- 200 a year are needed of this small link between an antenna mast's bracket and the wall of a drone's electronics box.
- It steadies the bracket, whose upper edge is already screwed to the floor plate.
- Datum: the wall's outer face, at the middle of its single 3.4 mm hole. A screw comes through it from inside, with 9 mm of thread standing out.
- Bracket: a flat plate, 5 mm thick, square to the wall, its near face 2.5 mm beside the datum. Its two 3.4 mm holes lie 25 mm out from the wall, one 4 mm below and one 13 mm above the datum. The screws come through it and reach 5 mm beyond.
- This piece lies flat against that plate.
- Load: about 30 N in or out, shaking with the rotors.
- Outdoors.

Two screws meet a face and one meets an edge, at right angles. A thick flat plate can take all three, so nothing has to be bent or milled. I cut it by laser from 6061, drill and tap it, and anodise it.

The screw into the edge decides the thickness. In 5 mm plate an M3 thread leaves 1 mm of metal on each side, and the hole is 11 mm deep for 9 mm of screw. The same 5 mm gives the two face screws their full thread, so no nuts are needed in a spot that is hard to reach.

At the wall the cleat is 10 mm high. It widens to 27 mm at the bracket, which keeps 5 mm from each thread's centre to the edge. The load itself is slight: 30 N on some 43 mm² at the wall is under 1 MPa. The bracket's middle lies 5 mm beside the screw's axis, so the load also bends the plate there: 150 N mm on 40 mm³ adds nearly 4 MPa. About 4.5 MPa in all is still little for 6061.

The part in CadQuery (millimetres):

```python
"""Mast cleat. x runs out from the wall and y runs up; the datum, on the wall's outer face, is at (165, 632, 2.5)."""

import cadquery as cq

BOX_X = 165
MAST_T = 5
MAST_SCREW_Z = 632
MAST_TAP_DEEP = 11
CLEAT_X, CLEAT_Z, CLEAT_EDGE = 190, (628, 645), 5  # two screws hold each bracket to a cleat on the box's wall
CLEAT_SCREWS = [(CLEAT_X, z) for z in CLEAT_Z]

low, high, out = CLEAT_Z[0] - CLEAT_EDGE, CLEAT_Z[1] + CLEAT_EDGE, CLEAT_X + CLEAT_EDGE
cleat = (
    cq.Workplane("XY")
    .polyline([
        (BOX_X, MAST_SCREW_Z - CLEAT_EDGE),
        (CLEAT_X - CLEAT_EDGE, low),
        (out, low),
        (out, high),
        (CLEAT_X - CLEAT_EDGE, high),
        (BOX_X, MAST_SCREW_Z + CLEAT_EDGE),
    ])
    .close()
    .extrude(MAST_T)
    .edges("|Z and (>X or >Y)")
    .fillet(4)
    .faces(">Z")
    .workplane(origin=(0, 0, 0))
    .pushPoints(CLEAT_SCREWS)
    .hole(3)
)
tap = (
    cq.Workplane("YZ", origin=(BOX_X, MAST_SCREW_Z, MAST_T / 2))
    .circle(3 / 2)
    .extrude(MAST_TAP_DEEP)
)

result = cleat.cut(tap)
```
